This upright guides the carriage of a hand-moved tool arm, which slides up and down on it and swings round it. Heights are from its lower end.

- Runs in two ball bushes of 30 mm bore, between 180 and 705 mm. The balls roll directly on it.
- Stands in a 30 mm bore from 0 to 30 mm, held by an M12 set screw.
- Gripped at the top in a 30 mm bore from 766 to 826 mm, by two M10 set screws. A plate closes the space above at 948 mm.
- A stop collar sits from 160 to 176 mm, with one M8 set screw at its middle. It must not slip if the 16 kg carriage drops on it.
- The arm puts a tilting moment of up to 75 Nm on it.
- 20 a year, indoors, dry.

Balls rolling on the surface would soon mark soft steel, so this is bought hardened and ground shafting, 30 mm thick, cut to 900 mm. Both ends are faced and get a 0.5 mm chamfer, which lets the bushes and the head slide on.

At 900 mm it runs 74 mm past the upper grip and stays 48 mm short of the plate, so the head can be set a little up or down.

The collar's screw would hold on the hard surface only by friction. I cut a groove 8.2 mm wide and 26 mm across its floor for the screw's tip, so that a falling carriage meets a positive stop. The groove lies below the bushes' travel.

The full 75 Nm gives 75,000 / 2,650 = 28 MPa in the shaft. At the groove only about 14 Nm is left, or 8 MPa.

The part in CadQuery (millimetres):

```python
"""Column."""

import cadquery as cq

EDGE = 0.5  # lead-in chamfers
TOP = 870
COLUMN_D = 30
COLUMN_L = 900
COLLAR_Z = 1030
COLLAR_W = 16
COLLAR_GROOVE_D, COLLAR_GROOVE_W = 26, 8.2  # takes the tip of the collar's screw

COLLAR_GROOVE_Z = COLLAR_Z - TOP + (COLLAR_W - COLLAR_GROOVE_W) / 2

groove = (
    cq.Workplane("XY", origin=(0, 0, COLLAR_GROOVE_Z))
    .circle(COLUMN_D)
    .circle(COLLAR_GROOVE_D / 2)
    .extrude(COLLAR_GROOVE_W)
)

column = (
    cq.Workplane("XY")
    .circle(COLUMN_D / 2)
    .extrude(COLUMN_L)
    .cut(groove)
    .edges(cq.selectors.RadiusNthSelector(-1))
    .chamfer(EDGE)
)

result = column
```
